Two folding blades turn on 10 mm shoulder bolts, 45 mm to each side of a drone's rotor axis. A hub holds the bolts below the blades; this part holds them above, so that neither bolt hangs from one end. At 3000 rpm each 0.24 kg blade pulls outward with about 7 kN, half of it here. The bolts' shoulders reach 7 mm above this part's lower face, and M8 nuts must then press on the part, not on the shoulders. Four M6 screws with 10 mm heads, on a 31 mm circle at 45 degrees to the line of the bolts, hold the hub and must come straight out past it. Outdoor use, 240 a year.

The job is a tie between two bolts, so a flat bar with an eye at each end is enough. Thickness follows from the bolts: their shoulders end at 7 mm, so 8 mm leaves the nut 1 mm to pull down, and the nut can set the blades' friction.

The screw heads come within 6 mm of the centre line. I waist the strap to 11 mm, which passes them with nearly 0.5 mm to spare on each side. At the waist, 3.5 kN on 88 mm² is 40 MPa, low for 7075-T6 even with the load coming and going at every flight.

The eyes are 30 mm across and run into the waist with 12 mm radii, so there is no sharp corner for a crack to start. Both holes are reamed to 10.02 mm, because a loose bolt would fret.

A flat outline like this is cut from plate by water jet, then reamed in a jig, tumbled and anodised. A laser's heat would leave fine cracks in the edges of 7075-T6, and the load of each flight could make them grow.

The model, in CadQuery:

```python
"""Propeller strap."""

import cadquery as cq

BOTH = (1, -1)
PIVOT_BORE = 10.02
PIVOT_R = 45
PROP_HUB_W = 30
STRAP_T = 8
STRAP_WAIST = 11

STRAP_HOLES = [(s * PIVOT_R, 0) for s in BOTH]


def strap_blank():
    """Waisted, so that the hub screws come out past it."""
    return (
        cq.Workplane("XY")
        .rect(2 * PIVOT_R, STRAP_WAIST)
        .extrude(STRAP_T)
        .pushPoints(STRAP_HOLES)
        .circle(PROP_HUB_W / 2)
        .extrude(STRAP_T)
        .edges("|Z")
        .filter(lambda e: abs(e.Center().x) < PIVOT_R)
        .fillet(12)
    )


strap = (
    strap_blank()
    .faces(">Z")
    .workplane(origin=(0, 0, STRAP_T))
    .pushPoints(STRAP_HOLES)
    .hole(PIVOT_BORE)
)

result = strap
```
